Six rubber flaps close the front of a mower deck against thrown stones, and one clamp has to hold them all. The flaps are 4 mm thick and 95 mm wide, and hang side by side at 96 mm pitch. Each has two holes for M6 screws, 48 mm apart and 15 mm below its top edge, so the twelve holes form one row at 48 mm pitch. Grass drags the flaps back all day and stones strike them. Workshops replace flaps singly. We need 800 clamps a year.

Screw heads alone could pull through the rubber, so the load must be spread along the whole row. One laser-cut strip of 2 mm S235 does this, and it ties neighbouring flaps together where they meet.

It is 22 mm wide, 11 mm either side of the screws, and so stays 4 mm below the flaps' top edge. Twelve 6.6 mm holes at 48 mm pitch match the rubber. To change one flap, its own two screws come out and the others are loosened, so that it slides out from under the strip.

The strip is 564 mm long against 575 mm over the flaps. The rubber therefore stands 5.5 mm past the steel at each end, and the strip's corners are rounded to 3 mm. The last holes are 18 mm from the ends, enough to press the outer flaps down near their edges.

CAD program (CadQuery, mm):

```python
"""Flap strip."""

import cadquery as cq

CLEAR = {3: 3.4, 4: 4.5, 5: 5.5, 6: 6.6, 8: 9, 10: 11}  # clearance holes by thread
FLAPS = 6
FLAP_PITCH = 96
STRIP_T = 2
FLAP_SCREWS = [(i - FLAPS + 0.5) * FLAP_PITCH / 2 for i in range(2 * FLAPS)]

strip = (
    cq.Workplane("XY")
    .box(FLAPS * FLAP_PITCH - 12, 22, STRIP_T, centered=(True, True, False))
    .edges("|Z")
    .fillet(3)
    .faces(">Z")
    .workplane(origin=(0, 0, STRIP_T))
    .pushPoints([(x, 0) for x in FLAP_SCREWS])
    .hole(CLEAR[6])
)

result = strip
```
